- This part closes the rear of a small air gripper and is the piston's rear stop. Two grippers per tool make 24 a year.
- Datum: the barrel's rear face, on its axis. Angles run anticlockwise as seen from the gripper's front, the jaw end.
- Barrel: 56 mm outside, 36 mm bore with a 1 mm chamfer. The piston must stop 6 mm inside the datum. An air port opens into the bore from 6.25 to 8.75 mm.
- Three M4 bolts run through the whole gripper on a 44 mm circle, at 90°, 210° and 330°, into a flat mounting plate behind the cover.
- Three M3 threads in the barrel, on the same circle at 60°, 180° and 300°, 5 mm deep, are free for holding the gripper together before it is mounted.
- Seal: O-ring 32.5 x 2 mm.
- Pressure: 6 bar, 611 N on the bore.

The cover has to seal a bore, stop a piston and lie flat on a plate, all about one axis, so it is turned from 6061-T6.

A 35.94 mm spigot enters the bore by exactly 6 mm; its end is the piston's stop and stays just short of the air port. The O-ring groove is 2.7 mm wide with a 32.5 mm root. In the 36 mm bore that leaves 1.75 mm for a 2 mm cord, a squeeze of about 12%. The groove begins 1.35 mm from the datum, past the bore's chamfer.

Outside the barrel the disc is 6 mm thick and 56 mm across. In use the three M4 bolts carry the 611 N, about 204 N each, through plain 4.5 mm holes. Three countersunk M3 x 10 screws hold the gripper together on the bench. Their heads lie flush, so the cover sits flat on the mounting plate.

CAD program (CadQuery, mm):

```python
"""Rear cover. z = 0 is its outer face, on the mounting plate, and z runs toward the barrel, whose rear face (the datum) is at z = 6."""

import math
import cadquery as cq

CLEARANCE = {3: 3.4, 4: 4.5}
SUNK_HEAD = 2.24  # head over shank, ISO 10642
LEAD_IN = 0.5
GRIP_D = 56
GRIP_BORE = 36
GRIP_PCD = 44
REAR_T = 6
REAR_SPIGOT = 6
REAR_RING_AT = 2.7
GRIP_RING_ROOT = 32.5
GRIP_RING_GROOVE = 2.7
BOLT_ANGLES = (90, 210, 330)
REAR_ANGLES = (60, 180, 300)


def polar(r, angle):
    return r * math.cos(math.radians(angle)), r * math.sin(math.radians(angle))


BOLT_SPOTS = [polar(GRIP_PCD / 2, a) for a in BOLT_ANGLES]
REAR_SPOTS = [polar(GRIP_PCD / 2, a) for a in REAR_ANGLES]

grip_r = GRIP_D / 2
spigot_r = (GRIP_BORE - 0.06) / 2
root_r = GRIP_RING_ROOT / 2
groove_low = REAR_T + REAR_RING_AT - GRIP_RING_GROOVE / 2
groove_high = groove_low + GRIP_RING_GROOVE
top = REAR_T + REAR_SPIGOT

REAR_COVER = [
    (0, 0),
    (grip_r - LEAD_IN, 0),
    (grip_r, LEAD_IN),
    (grip_r, REAR_T),
    (spigot_r, REAR_T),
    (spigot_r, groove_low),
    (root_r, groove_low),
    (root_r, groove_high),
    (spigot_r, groove_high),
    (spigot_r, top - LEAD_IN),
    (spigot_r - LEAD_IN, top),
    (0, top),
]

cover = cq.Workplane("XZ").polyline(REAR_COVER).close().revolve(360, (0, 0, 0), (0, 1, 0))

# bolt holes, down through the flange
cover = (
    cover.copyWorkplane(cq.Workplane("XY", origin=(0, 0, REAR_T)))
    .pushPoints(BOLT_SPOTS)
    .hole(CLEARANCE[4], REAR_T)
)

# countersunk holes from the outer face, whose local y runs along -Y
outer_face = cq.Plane(origin=(0, 0, 0), xDir=(1, 0, 0), normal=(0, 0, -1))
cover = (
    cover.copyWorkplane(cq.Workplane(outer_face))
    .pushPoints([(x, -y) for x, y in REAR_SPOTS])
    .cskHole(CLEARANCE[3], SUNK_HEAD * 3, 90, REAR_T)
)

result = cover
```
